This shaft carries a servo motor's torque across a robot's elbow to a reducer. All distances run inward from the motor's flange face.

- Motor side: a rigid coupling with a 38 mm keyed bore ends at 142 mm. A 1 mm chamfer opens its mouth to 40 mm. The motor's own shaft fills it as far as 80 mm.
- Reducer side: a 38 mm keyed bore begins at 361 mm. It must slide on at assembly.
- Both keyways take a 10 × 8 × 45 mm key.
- Oil seal: 48 mm lip, between 341 and 349 mm. It is already in place when the shaft, with its keys fitted, is pushed through from the motor side.
- Crossing tube: a turning 60 mm tube passes square to the shaft at 185 mm, with its axis 55 mm from the shaft's.
- Torque: 48 N m continuous, 150 N m peak. Speed: up to 3,500 rpm.
- 60 a year.

The shaft has three jobs along its 340 mm: a tight end in the coupling, a sliding end in the reducer, and a running surface for the seal.

The coupling end is ground to 38.04 mm for a press fit, against a 42 mm shoulder at 142 mm. That shoulder's chamfer is only 0.2 mm, so its flat reaches out to 41.6 mm and gives the coupling a bearing ring 0.8 mm wide. A 1 mm chamfer would not stop the coupling: it leaves a flat only out to 40 mm, just where the coupling's face begins. The reducer end is 37.96 mm and reaches to 420 mm, which gives 59 mm of engagement. Between the ends, the 42 mm middle clears the crossing tube by 4 mm, so it must not grow.

The seal's land is 48 mm, from 330 to 351 mm. A fitted key's corners reach about 45 mm across, so the key passes the lip without cutting it. A cone from 44 to 48 mm then spreads the lip. The land runs at 8.8 m/s, so it is induction-hardened and ground.

42CrMo4 suits that hardening and is strong enough: at the keyseat, taken as a 33 mm round, 150 N m gives 21 MPa. Each key bears about 75 MPa.

The shaft is turned on a centre because it is long and slim.

The part in build123d (millimetres):

```python
"""A3 input shaft. z = 0 is the motor's flange face, and the shaft runs inward along -z."""

from build123d import *

def up(z):
    return Pos(0, 0, z)


def spun(angle):
    return Rot(0, 0, angle)


def radial(d, angle, z):
    """On the skin of a round piece, looking outward."""
    return spun(angle) * Pos(d / 2, 0, z) * Rot(0, 90, 0)


HERE = Location()
KEY = {20: (6, 6, 3.5), 25: (8, 7, 4), 28: (8, 7, 4), 38: (10, 8, 5), 40: (8, 7, 4), 60: (8, 7, 4)}  # by shaft diameter, a DIN 6885 key's width, height, seat; 40 and 60 are tubes, whose key is smaller than the standard's for that diameter; only the 38 is used here
KEY_LENGTH = {6: 22, 8: 22, 10: 45}
SLIP = 0.04
A3_KEYS, A3_SEAL = (-110, -392), (48, 72, 8)  # the key passes inside the seal's lip
A3_SHAFT = [(0, -420), (38 - SLIP, -420, 1), (38 - SLIP, -358), (A3_SEAL[0] - 4, -358), (A3_SEAL[0], -351), (A3_SEAL[0], -330), (42, -324), (42, -142, 0.2),  # a small chamfer, so that the shoulder's flat reaches past the coupling's own
            (38 + SLIP, -142), (38 + SLIP, -80, 1), (0, -80)]


def outline(section):
    """A half section as (radius, z) corners, with its chamfers drawn out."""
    points = [Vector(corner[0] / 2, corner[1]) for corner in section]
    out = []
    for k, (corner, here) in enumerate(zip(section, points)):
        if len(corner) > 2 and corner[2]:
            out += [here + (other - here).normalized() * corner[2] for other in (points[k - 1], points[(k + 1) % len(points)])]
        else:
            out.append(here)
    return [(p.X, p.Y) for p in out]


def turn(section, at=HERE, mode=Mode.ADD):
    """Revolves a half section about the z of `at`."""
    face = Face(Wire.make_polygon([(r, 0, z) for r, z in outline(section)]))
    revolve(face.moved(at), Axis.Z.located(at), mode=mode)


def slot(length, width):
    with BuildSketch(mode=Mode.PRIVATE) as sketch:
        SlotOverall(length, width)
    return sketch.face()


def pad(face, start, end, at=HERE, mode=Mode.ADD):
    """Extrudes a flat face between two heights of `at`."""
    extrude(face.moved(at * up(start)), end - start, dir=Plane(at).z_dir, mode=mode)


def pocket(face, start, end, at=HERE):
    pad(face, start, end, at, Mode.SUBTRACT)


def keyseat(d, z):
    width, height, depth = KEY[d]
    pocket(slot(KEY_LENGTH[width], width), -depth, 1, radial(d, 0, z))


with BuildPart() as shaft:
    turn(A3_SHAFT)
    for z in A3_KEYS:
        keyseat(38, z)

result = shaft.part
```
